The control cabinet of a woodworking router opens through the end plate of the machine. This part closes the opening and lets cooling air through. Positions are from the opening's centre, seen from outside.

- Opening: 880 × 460 mm in a 6 mm steel plate.
- A switch handle on the plate leaves room up to 470 mm to the right.
- A flat sealing strip, 2 mm thick, works at 1.7 mm.
- Two 120 mm fans go behind and four filter grilles, 135 mm square, in front. All have holes on a 105 mm square.
- The hot units behind it are a bank of motor drives, centred 280 mm to the left, and an inverter 40 mm to the right.
- It must be bonded to earth, keep out wood dust, and come off for service.
- 200 a year.

Nothing here needs a fold: the end plate is stiff, and screws can pull a flat sheet down on its seal. I laser-cut 2 mm DC01 to 924 × 504 mm, which laps the opening by 22 mm all round and stays 8 mm inside the room on the right.

Fourteen M5 screws run 10 mm outside the opening's edge, through the sealing strip. They are at most 225 mm apart, to press the strip evenly.

The four air holes are 114 mm across, each with four 4.5 mm holes. They stand in two columns, at −240 and +40 mm, in front of the drives and the inverter. The fans are low, at −150 mm, and the outlets high, at +150 mm, so the air moves the way that warm air rises. A separate 5.5 mm hole in the lower left corner takes the earth screw.

The model, in OpenSCAD:

```openscad
// Cabinet cover.

$fn = 180;

CLEAR_4 = 4.5;
CLEAR_5 = 5.5;

function grid(xs, ys) = [for (x = xs, y = ys) [x, y]];
function both(v) = [-v, v];
function row(count, pitch) = [for (k = [0 : count - 1]) (k - (count - 1) / 2) * pitch];

CABINET_T = 2;
OPENING = [880, 460];
DOOR_LAP = 22;
CORNER_R = 8;
DOOR_SCREWS = concat(
    grid(row(5, OPENING[0] / 4 + 5), both(OPENING[1] / 2 + 10)),
    grid(both(OPENING[0] / 2 + 10), both(80))
);
FANS = grid([-240, 40], [-150]);
VENTS = grid([-240, 40], [150]);
FAN_SCREWS = grid(both(52.5), both(52.5));
VENT_D = 114;
COVER_EARTH_AT = [-400, -190];

module rounded_rectangle(size, r) {
    offset(r = r)
        square([size[0] - 2 * r, size[1] - 2 * r], center = true);
}

module vent() {
    circle(d = VENT_D);
    for (p = FAN_SCREWS)
        translate(p) circle(d = CLEAR_4);
}

module cover() {
    linear_extrude(height = CABINET_T)
        difference() {
            rounded_rectangle([OPENING[0] + 2 * DOOR_LAP, OPENING[1] + 2 * DOOR_LAP], CORNER_R);
            for (p = concat(DOOR_SCREWS, [COVER_EARTH_AT]))
                translate(p) circle(d = CLEAR_5);
            for (p = concat(FANS, VENTS))
                translate(p) vent();
        }
}

cover();
```
